A slide's carriage has to interrupt three fixed light barriers: home in the middle and a limit 209 mm to either side. Travel is 200 mm each way, and a limit should trip 1 mm later. The flag hangs from the carriage's flat underside on two M3 threads, 9 mm apart along the travel. From the middle of those threads, the beam at home lies 30 mm along and 7 mm across. The barrier's slot is 3 mm wide; its fork tips are 21.4 mm below the underside and its floor 26.4 mm. Guide blocks begin 20 mm along on either side and come within 4 mm of the slot's centre plane. There is no load beyond its own weight. Quantity: 180 a year.

The trip points settle the blade's width: 209 − 200 − 1 = 8 mm from its middle to each edge, so 16 mm. It reaches 24.4 mm below the carriage, 3 mm into the slot with 2 mm left to the floor.

The foot can only sit between the guide blocks, while the beam is 30 mm along. So the foot is 16 mm wide, bent once, and an arm 10 mm high runs from it past the block to the blade. The arm's lower edge stays 14 mm below the carriage, well above the fork, so only the blade breaks the beam. Its upper edge starts 4 mm down, clear of the bend.

Stainless sheet of 0.91 mm, laser-cut and bent at 1 mm inside radius, leaves 1 mm to either side of the slot and needs no coating.

The model, in FreeCAD:

```python
"""Slide flag, as it hangs: x runs along the travel and z up. The carriage's underside is at z = 44, the middle of its two threads at x = 0, y = -38."""

import math
import FreeCAD as App
import Part
from FreeCAD import Vector

BOTH = (-1, 1)
CLEARANCE = {2.5: 2.9, 3: 3.4, 4: 4.5, 5: 5.5, 6: 6.6}
SEAT_Z = 16
FLOOR_Z = 13
BLOCK_H = 28
CARRIAGE_Z = SEAT_Z + BLOCK_H
SENSOR_Y = -31
FLAG_X = 30
FLAG_T, FLAG_BEND_R, FLAG_W, FLAG_FOOT, FLAG_ARM_Z, FLAG_BOLTS, FLAG_BOLT_Y = 0.91, 1, 16, 12, (30, 40), 9, -38
BOARD_T = 1.6
FLAG_TIP = 5


def block(x, y, z):
    """A box between two x, two y and two z."""
    return Part.makeBox(x[1] - x[0], y[1] - y[0], z[1] - z[0], Vector(x[0], y[0], z[0]))


def angle_section(x, corner, y_end, z_end, t, r):
    """A strip bent once: the outer corner, and where its legs end along y and z."""
    y, z = corner
    sy, sz = math.copysign(1, y_end - y), math.copysign(1, z_end - z)
    yc, zc = y + sy * (r + t), z + sz * (r + t)  # centre of the bend

    def bend(radius):
        k = radius * math.sqrt(0.5)
        return (
            Vector(x, yc - sy * radius, zc),
            Vector(x, yc - sy * k, zc - sz * k),
            Vector(x, yc, zc - sz * radius),
        )

    outer, inner = bend(r + t), bend(r)
    edges = [
        Part.Arc(*outer).toShape(),
        *Part.makePolygon([outer[2], Vector(x, y_end, z), Vector(x, y_end, z + sz * t), inner[2]]).Edges,
        Part.Arc(*reversed(inner)).toShape(),
        *Part.makePolygon([inner[0], Vector(x, y + sy * t, z_end), Vector(x, y, z_end), outer[0]]).Edges,
    ]
    return Part.Face(Part.Wire(edges))


FLAG_LOW = FLOOR_Z + BOARD_T + FLAG_TIP
FLAG_HOLES = [(s * FLAG_BOLTS / 2, FLAG_BOLT_Y) for s in BOTH]


def make_slide_flag():
    back = SENSOR_Y + FLAG_T / 2
    section = angle_section(-FLAG_W / 2, (back, CARRIAGE_Z), back - FLAG_FOOT, FLAG_ARM_Z[0], FLAG_T, FLAG_BEND_R)
    part = section.extrude(Vector(FLAG_W, 0, 0))
    part = part.multiFuse([
        block((0, FLAG_X), (back - FLAG_T, back), FLAG_ARM_Z),
        block((FLAG_X - FLAG_W / 2, FLAG_X + FLAG_W / 2), (back - FLAG_T, back), (FLAG_LOW, FLAG_ARM_Z[1])),
    ]).removeSplitter()
    for x, y in FLAG_HOLES:
        part = part.cut(Part.makeCylinder(CLEARANCE[3] / 2, FLAG_T + 2, Vector(x, y, CARRIAGE_Z - FLAG_T - 1)))
    return part


result = make_slide_flag()
Part.show(result)
```
